This part closes the top of a damper's inner tube, guides the rod, and holds the inner tube central in the outer one. Datum: the inner tube's end face.

- Inner tube: 25 mm bore, 27 mm outside. Outer tube: 35 mm bore.
- Rod: chromed steel, just under 10 mm, moving at up to 105 mm/s.
- A steel cover presses down on the part 7.7 mm above the datum, and a rubber rod seal stands on the same face.
- A 31.5 x 2 mm O-ring must seal to the outer tube, just below the cover.
- Oil displaced by the rod has to reach the space between the tubes with less than 0.1 bar of back pressure.
- ISO VG 32 oil of 870 kg/m³, hot at times. 100,000 a year.

Several diameters, an oil way and a bearing in one piece suit pressed and sintered steel: the press forms everything but the bore, which is reamed to 10 mm.

From the datum a 24.9 mm spigot goes 8 mm down into the inner tube. Above it a 5 mm flange, 34.6 mm across, centres the inner tube in the outer one. A 31.8 mm step, 2.7 mm high, carries the O-ring; the 1.6 mm left to the outer tube squeezes its 2 mm cord by a fifth. The rod is guided over the full 15.7 mm.

For the displaced oil I press two grooves, 3 mm wide and 1.5 mm deep, up the spigot and out under the flange. The rod moves 78.5 mm² x 105 mm/s = 8.2 cm³/s, which passes their 9 mm² at 0.9 m/s. With a discharge coefficient of 0.75 that costs less than 0.01 bar. Friction along the 8 mm of spigot adds 12 x viscosity x length x flow / (0.69 x width x depth³) for each groove: about 0.02 bar at 40 °C (0.028 Pa s) and 0.04 bar at 20 °C (0.075 Pa s).

So the grooves keep within the 0.1 bar limit: they cost about 0.02 bar at 40 °C and 0.05 bar at 20 °C. It is friction that sets their size: grooves 2 mm wide and 0.8 mm deep would cost about 0.2 bar at 40 °C and 0.4 bar at 20 °C.

The part in OpenSCAD (millimetres):

```openscad
// Rod guide. Its flange sits on the inner tube at z = 0, and the O-ring on its step. Two grooves return the oil that the rod displaces.

$fn = 96;
eps = 0.01;

SLIP = 0.4;
BODY_D = 38;
BODY_WALL = 1.5;
ROD_D = 10;
SPIGOT_D = 24.9;
GUIDE_SPIGOT = 8;
GUIDE_FLANGE = 5;
GUIDE_STEP = 2.7;
GUIDE_STEP_D = 31.8;
RETURN_W = 3;
RETURN_H = 1.5;
BODY_BORE = BODY_D - 2 * BODY_WALL;

spigot = SPIGOT_D / 2;
flange = (BODY_BORE - SLIP) / 2;
step = GUIDE_STEP_D / 2;

module guide() {
    difference() {
        union() {
            cylinder(r = flange, h = GUIDE_FLANGE);
            cylinder(r = step, h = GUIDE_FLANGE + GUIDE_STEP);
            translate([0, 0, -GUIDE_SPIGOT])
                cylinder(r = spigot, h = GUIDE_SPIGOT + GUIDE_FLANGE);
        }
        translate([0, 0, -GUIDE_SPIGOT - eps])
            cylinder(d = ROD_D, h = GUIDE_SPIGOT + GUIDE_FLANGE + GUIDE_STEP + 2 * eps);
    }
}

module grooves() {
    for (a = [0, 180])
        rotate([0, 0, a])
            translate([spigot - RETURN_H, -RETURN_W / 2, RETURN_H - 2 * GUIDE_SPIGOT])
                cube([flange, RETURN_W, 2 * GUIDE_SPIGOT]);
}

difference() {
    guide();
    grooves();
}
```
